- Ends a steel sleeve cast into a concrete wall. The sleeve is 280 mm outside, and one flange sits at each end with its back against the concrete.
- The gallery-side flange carries the front roller ring of a 270 kg manipulator arm. The ring is 330 mm in diameter.
- Six M10 screws hold the ring, 60° apart on a 151 mm radius from the sleeve's axis. They stand 10.5 mm out of the ring's back.
- Most of the arm hangs in front of the wall, so the ring can press down with about 4.5 kN.
- Both ends take the same piece.
- Indoor air on one side, a hot cell on the other.
- 200 a year.

The flange has to join a steel sleeve and give six screws a thread, with concrete right behind it. Mild steel plate welds to the sleeve without trouble. The ring is laser-cut, then drilled and tapped.

It is 12 mm thick. The screws engage over 10.5 mm, about one diameter, and stop 1.5 mm short of the concrete. The holes are open at the back, though, and wet concrete would fill their threads, so a greased M10 × 12 set screw closes each before the wall is cast. Those on the gallery side come out again for the ring's screws. With some 25 kN of preload each, friction holds 6 × 25 × 0.15 = 22 kN against the 4.5 kN load, so the screws are not loaded in shear.

The bore has to go over the sleeve. A tube of this size can be 1% oversize, or 2.8 mm, and wouldn't enter a bore of 280 mm, so the bore is 283 mm. The gap is evened out all round before welding, to keep the screws centred on the sleeve. The outside is 330 mm, the same as the roller ring. That leaves 9 mm of metal outside each thread and 4.5 mm inside it. The cell-side flange needs no threads, but one drawing for both ends is simpler than two.

The model, in build123d:

```python
"""Sleeve flange."""

import math
from build123d import *

SLEEVE_D, CLEARANCE = 280, 3  # the tube can be 1% oversize
FLANGE_D, FLANGE_T, FLANGE_BOLT_R = 330, 12, 151
X, Y, Z = Vector(1, 0, 0), Vector(0, 1, 0), Vector(0, 0, 1)
AXES = {"x": X, "y": Y, "z": Z}
PLANES = {"x": Plane.YZ, "y": Plane.XZ, "z": Plane.XY}
CUT = Mode.SUBTRACT


def polar(radius, angle, centre=(0, 0)):
    return centre[0] + radius * math.cos(math.radians(angle)), centre[1] + radius * math.sin(math.radians(angle))


def circle_of(radius, count, first=0):
    return [polar(radius, first + k * 360 / count) for k in range(count)]


def spot(axis, pair, along):
    """The point that lies at pair across an axis and so far along it."""
    return PLANES[axis].from_local_coords(tuple(pair)) + AXES[axis] * along


def rods(d, starts, way, length):
    return [Solid.make_cylinder(d / 2, length, Plane(start, z_dir=way)) for start in starts]


def bore(d, axis, spots, a, b, mode=CUT):
    add(rods(d, [spot(axis, s, a) for s in spots], AXES[axis] * (b - a), abs(b - a)), mode=mode)


def boss(d, axis, spots, a, b):
    bore(d, axis, spots, a, b, Mode.ADD)


with BuildPart() as part:
    boss(FLANGE_D, "z", [(0, 0)], 0, FLANGE_T)
    bore(SLEEVE_D + CLEARANCE, "z", [(0, 0)], 0, FLANGE_T)
    bore(10, "z", circle_of(FLANGE_BOLT_R, 6), 0, FLANGE_T)  # tapped M10, and closed with set screws while the wall is cast

result = part.part
```
